Close the right side of the box behind a wheelchair deck, and give the handle frame somewhere to bolt. With x rearward from the box's front wall and z from the floor, the outer face lies 378.5 mm from the machine's centre plane, and the box runs from the side rail's underside at z 183.5 up to z 477.5.

A lid 2.5 mm thick lies on top, and its rear apron has its inner face at x 130. Three M8 bolts come down at x 16, 74 and 108, 358 mm from centre; the first two hold a handle upright. A reclined chair pushes the top rearward with 0.8 kN. During assembly a hinge pin with a 26 mm head must go in from outside at (45, 208). The yearly need is 150.

Wall and bolting ledge come from one piece of 2.5 mm S355, laser-cut and bent once. The ledge turns inwards 40.5 mm at z 477.5, so the lid lies directly on it. The bolts pass through 9 mm holes 18 mm from the wall's inner face, midway across the ledge, which can flex between them and the bend. How flat it stays when someone hauls on the handles is to be tested.

The rear edge stops at x 127.5, which leaves 2.5 mm to the apron. Below z 420 it slopes forward to x 74 at the bottom, with rounded corners.

A 30 mm hole at the hinge axis passes the pin's 26 mm head with 2 mm all round, so the platform can be set in place first and pinned afterwards.

The part in OpenSCAD (millimetres):

```openscad
// Right cheek. x and z are as in the brief; y = 0 is the wall's outer face, and the machine's centre plane lies at y = -378.5.

$fn = 96;
eps = 0.01;

CLEAR_8 = 9;  // clearance hole
HALF_WIDTH = 378.5;
DECK_Z = 235;
DECK_T = 1.5;
RAIL_H = 50;
RAIL_TOP = DECK_Z - DECK_T;
RAIL_BOTTOM = RAIL_TOP - RAIL_H;
BOX_DEPTH = 130;
BOX_TOP = 480;
COVER_T = 2.5;
CHEEK_T = 2.5;
CHEEK_BEND = 4;
LEDGE_Z = BOX_TOP - COVER_T;
LEDGE_Y = 338;
LIP_Z = 425;
BOX_BOLT_X = 108;
BOX_BOLT_Y = 358;
FOOT_BOLT_X = [16, 74];
PIVOT = [45, 208];
PLUG_D = 30;

function unit(v) = v / norm(v);
function xy(p) = [p[0], p[1]];

// Points of an arc of radius r at the corner p, between its neighbours a and b.
function arc(a, p, b, r) =
    let (
        back = unit(a - p),
        on = unit(b - p),
        half = acos(back * on) / 2,
        centre = p + unit(back + on) * r / sin(half),
        spoke = p + back * r / tan(half) - centre,
        start = atan2(spoke[1], spoke[0]),
        sweep = sign(cross(on, back)) * (180 - 2 * half),
        steps = ceil($fn * abs(sweep) / 360)
    )
    [for (i = [0:steps])
        let (angle = start + sweep * i / steps)
        centre + r * [cos(angle), sin(angle)]];

// A face from corners [x, y] or [x, y, radius], counterclockwise.
module outline(points) {
    n = len(points);
    polygon([
        for (k = [0:n - 1])
            let (p = points[k])
            each len(p) > 2
                ? arc(xy(points[(k + n - 1) % n]), xy(p), xy(points[(k + 1) % n]), p[2])
                : [p]
    ]);
}

// Section of the bent sheet, in y and z.
module folded() {
    outline([
        [0, 0],
        [0, LEDGE_Z, CHEEK_BEND + CHEEK_T],
        [LEDGE_Y - HALF_WIDTH, LEDGE_Z],
        [LEDGE_Y - HALF_WIDTH, LEDGE_Z - CHEEK_T],
        [-CHEEK_T, LEDGE_Z - CHEEK_T, CHEEK_BEND],
        [-CHEEK_T, 0]
    ]);
}

module cheek() {
    difference() {
        intersection() {
            rotate([90, 0, 90])
                linear_extrude(BOX_DEPTH)
                    folded();
            rotate([90, 0, 0])
                linear_extrude(100, center = true)
                    difference() {
                        outline([
                            [0, BOX_TOP],
                            [0, RAIL_BOTTOM],
                            [74, RAIL_BOTTOM, 16],
                            [BOX_DEPTH - COVER_T, LIP_Z - 5, 20],
                            [BOX_DEPTH - COVER_T, BOX_TOP]
                        ]);
                        translate(PIVOT)
                            circle(d = PLUG_D);
                    }
        }
        for (x = [each FOOT_BOLT_X, BOX_BOLT_X])
            translate([x, BOX_BOLT_Y - HALF_WIDTH, LEDGE_Z - CHEEK_T - eps])
                cylinder(d = CLEAR_8, h = CHEEK_T + 2 * eps);
    }
}

cheek();
```
